One end of a twin-cylinder air drive needs closing, and the closure must also carry the end stops. Datum: midway between the cylinders, on the housing's end face, which is 122 × 59 mm.

The 33 mm cylinders lie at (±31, 0). Two 8 mm air ducts end at (54, ±5.5): the upper one must feed the far cylinder, the lower one the near cylinder. The seal is a 2 mm rubber sheet gasket. The housing offers M5 threads at (±56.5, ±15) and (0, ±21.5), and 4 mm dowels at (±48, −25). Each side of the closure needs an M3 thread for a bracket, 21 mm above the datum and 5.5 mm out from the end face.

Two M14 × 1 shock absorbers stand at (±36.5, 0), adjustable from outside. On each, a lock nut presses a 22 mm sealing washer onto the cap's outer face; its rubber lip fills the thread and keeps the air in. Each absorbs 33 J over 12 mm, and air reaches 8 bar. A gripper's flat face passes the lower outer edge at 45°; it crosses the plane of the housing's underside 16 mm out from the end face. Chips and coolant are usual. We build 400 drives a year.

Stopping 33 J in 12 mm means a mean push of 2.75 kN, and the second cylinder adds 0.68 kN of air load. Six M5 screws share that; as the push is off centre, the nearest carry about 0.9 kN each.

I mill the cap from 6061-T6, 15 mm thick, and hard anodise it. Inside the cylinders about 13 mm of thread remains for each absorber.

The air crosses in two grooves, 3 mm wide, in the inner face. One runs straight to the near cylinder; the other curves round it to the far one. The gasket lies over them in a recess 1.5 mm deep, so the screws pull metal to metal and the squeeze is fixed at 0.5 mm. A thin rim round each cylinder backs the rubber from inside.

One dowel has a round hole and the other a 6 × 4.1 mm slot, so scatter in their 96 mm distance does no harm. A 6 mm bevel on the lower edge raises the gripper's clearance from 0.7 to 4.9 mm; only the head of the lower middle screw stands 0.7 mm out of the bevel, and leaves 4.2 mm.

The part in build123d (millimetres):

```python
"""Stop cap."""

import math
from typing import NamedTuple
from build123d import *

WIDTH = 122
HOUSING_L, HOUSING_T = 180, 59
CHAMFER_BASE, CHAMFER_CARRIER = 5, 10
STOP_CAP_T = 15
CAP_EDGE_R = 2
STOP_CAP_BEVEL = 6
CAP_SCREW_Y, CAP_SCREW_Z, CAP_MIDDLE_Z, CAP_SEAT = 56.5, 15, 21.5, 5.7
BRACKET_HOLE = (5.5, 21)  # in the stop cap's sides: from its inner face, above its middle
BORE_Y = 31
DUCT_Y = 54
DUCT_Z = 5.5
GROOVE_W, GROOVE_DEPTH, GROOVE_R, GROOVE_END = 3, 3, 22, 13.5  # air grooves in the caps
GASKET_RECESS = 1.5
GASKET_R, GASKET_STRIP, GASKET_LOBE = 22, 8.2, 12.4  # the recess round a cylinder, along a groove and round the ducts
GASKET_RIM = (15.8, 16.6)
CAP_DOWEL, CAP_DOWEL_Y, CAP_DOWEL_Z = (4, 10), 48, -25
CAP_SLOT = (6, 4.1)  # one dowel locates a cap, and the other clocks it in this slot: length, width
DAMPER_Y = -5.5
DAMPER_D = 14
SIDE, TOP, END = WIDTH / 2, HOUSING_T / 2, HOUSING_L / 2
SIDES = (-1, 1)
LEFT = Rot(0, -90, 0)
RIGHT = Rot(0, 90, 0)
DOWN = Rot(180, 0, 0)
STOP_Y = BORE_Y - DAMPER_Y
CAP_SCREWS = [(s * CAP_SCREW_Y, t * CAP_SCREW_Z) for s in SIDES for t in SIDES] + [(0, t * CAP_MIDDLE_Z) for t in SIDES]
CAP_DOWELS = [(s * CAP_DOWEL_Y, CAP_DOWEL_Z) for s in SIDES]


class Bore(NamedTuple):
    d: float  # of the drill, reamer or boring head
    depth: float  # of the full diameter
    lead: float = 0.3  # chamfer at the mouth
    thread: tuple = ()  # major diameter, pitch, depth
    seat: tuple = ()  # counterbore: diameter, depth
    fit: bool = False  # H7
    flat: bool = False  # a flat floor in place of the drill's point


POINT = math.tan(math.radians(20))  # height of a 140 degree drill point over its radius


def revolved(outline):
    """A solid of revolution about z from points (radius, height)."""
    with BuildPart() as solid:
        with BuildSketch(Plane.XZ):
            Polygon(*outline, align=None)
        revolve(axis=Axis.Z)
    return solid.part


def bore_shape(bore):
    steps = [step for step in (bore.seat, bore.thread[::2], (bore.d, bore.depth)) if step]
    outline, level = [(0, 0), (steps[0][0] / 2 + bore.lead, 0)], bore.lead
    for d, depth in steps:
        outline += [(d / 2, -level), (d / 2, -depth)]
        level = depth
    outline.append((0, -level - (0 if bore.flat else POINT * bore.d / 2)))
    return revolved(list(dict.fromkeys(outline)))


def drill(holes):
    """Cuts each named group of holes; a place's z points out of the material."""
    for bore, places in holes.values():
        with Locations(*places):
            add(bore_shape(bore), mode=Mode.SUBTRACT)


M5_CLEAR = 5.5


def on_end(end, y, z, x=END):
    return Pos(end * x, y, z) * (RIGHT if end > 0 else LEFT)


CAP_DOWEL_HOLE = Bore(CAP_DOWEL[0], CAP_DOWEL[1] / 2 + 0.8, fit=True)


def section_outline():
    """Housing and caps, seen along the pistons."""
    half = [(SIDE - CHAMFER_CARRIER, -TOP), (SIDE, CHAMFER_CARRIER - TOP), (SIDE, TOP - CHAMFER_BASE), (SIDE - CHAMFER_BASE, TOP)]
    return half + [(-y, z) for y, z in reversed(half)]


def groove_lines():
    """Centre lines of a cap's air grooves: one duct feeds the near cylinder, the other the far one."""
    start, leave = math.degrees(math.atan2(DUCT_Z, DUCT_Y - BORE_Y)), 180 - math.degrees(math.acos(GROOVE_R / (2 * BORE_Y)))
    with BuildLine() as far:
        arc = CenterArc((BORE_Y, 0), GROOVE_R, start, leave - start)
        Line((DUCT_Y, DUCT_Z), arc @ 0)
        Line(arc @ 1, Vector(-BORE_Y, 0) - (arc % 1) * GROOVE_END)
    with BuildLine() as near:
        Line((DUCT_Y, -DUCT_Z), (BORE_Y + GROOVE_END, -DUCT_Z))
    return far.wire(), near.wire()


def groove_sketch(width=GROOVE_W):
    edges = [edge for line in groove_lines() for edge in line.edges()]
    with BuildSketch() as grooves:
        for edge in edges:
            SlotArc(edge, width)
    return grooves.sketch


def gasket_sketch(play, inner_r, outer_r):
    """A cap gasket or its recess: narrow lands round cylinders, grooves and ducts, with every screw outside."""
    strips = groove_sketch(GASKET_STRIP - 2 * play)
    with BuildSketch() as outline:
        add(strips)
        with Locations((DUCT_Y, 0)):
            SlotCenterToCenter(2 * DUCT_Z, GASKET_LOBE - 2 * play, rotation=90)
        with GridLocations(2 * BORE_Y, 0, 2, 1):
            Circle(outer_r)
            Circle(inner_r, mode=Mode.SUBTRACT)
    return outline.sketch


def recess_sketch():
    """The gasket lies between the recess's wall and a rim round each cylinder; inside the rim the piston has room."""
    bed = gasket_sketch(0, GASKET_RIM[1], GASKET_R)
    with BuildSketch() as recess:
        add(bed)
        with GridLocations(2 * BORE_Y, 0, 2, 1):
            Circle(GASKET_RIM[0])
    return recess.sketch


def cap_holes(thickness):
    return {"screw holes": (Bore(M5_CLEAR, thickness + 0.5, 0, seat=(10.5, CAP_SEAT)), [Pos(x, y, thickness) for x, y in CAP_SCREWS]),
            "dowel hole": (CAP_DOWEL_HOLE, [Pos(*CAP_DOWELS[0]) * DOWN])}


def dowel_slot_sketch():
    """It points at the round dowel hole, and takes up the scatter of the dowels' distance."""
    with BuildSketch() as slot:
        with Locations(CAP_DOWELS[1]):
            SlotOverall(*CAP_SLOT)
    return slot.sketch


STOP_CAP_HOLES = {
    **cap_holes(STOP_CAP_T),
    "damper threads": (Bore(DAMPER_D - 1, STOP_CAP_T + 2, thread=(DAMPER_D, 1, STOP_CAP_T + 0.5)), [Pos(s * STOP_Y, 0, STOP_CAP_T) for s in SIDES]),
    "bracket threads": (Bore(2.5, 6, 0.8, (3, 0.5, 4.5)), [on_end(e, BRACKET_HOLE[1], BRACKET_HOLE[0], SIDE) for e in SIDES]),
}


def cap_plate(thickness, turn):
    """A cap with its inner face on z = 0, its gasket recess, its air grooves and its dowel slot."""
    recess, grooves, slot = Rot(0, 0, turn) * recess_sketch(), Rot(0, 0, turn) * groove_sketch(), dowel_slot_sketch()
    with BuildPart() as plate:
        with BuildSketch():
            Polygon(*section_outline(), align=None)
        extrude(amount=thickness)
        with BuildSketch(Plane.XZ) as side_view:
            Rectangle(WIDTH, thickness, align=(Align.CENTER, Align.MIN))
            fillet(side_view.vertices().group_by(Axis.Y)[-1], CAP_EDGE_R)
        extrude(amount=HOUSING_T, both=True, mode=Mode.INTERSECT)
        extrude(recess, amount=GASKET_RECESS, dir=(0, 0, 1), mode=Mode.SUBTRACT)
        extrude(grooves, amount=GASKET_RECESS + GROOVE_DEPTH, dir=(0, 0, 1), mode=Mode.SUBTRACT)
        extrude(slot, amount=CAP_DOWEL_HOLE.depth, dir=(0, 0, 1), mode=Mode.SUBTRACT)
        chamfer(plate.edges(Select.LAST).group_by(Axis.Z)[0], CAP_DOWEL_HOLE.lead)
    return plate.part


with BuildPart() as cap:
    add(cap_plate(STOP_CAP_T, 0))
    with BuildSketch(Plane.YZ):  # the bevel clears the lower gripper
        Polygon((-TOP, STOP_CAP_T - STOP_CAP_BEVEL), (STOP_CAP_BEVEL - TOP, STOP_CAP_T), (-TOP, STOP_CAP_T), align=None)
    extrude(amount=SIDE, both=True, mode=Mode.SUBTRACT)
    drill(STOP_CAP_HOLES)

result = cap.part
```
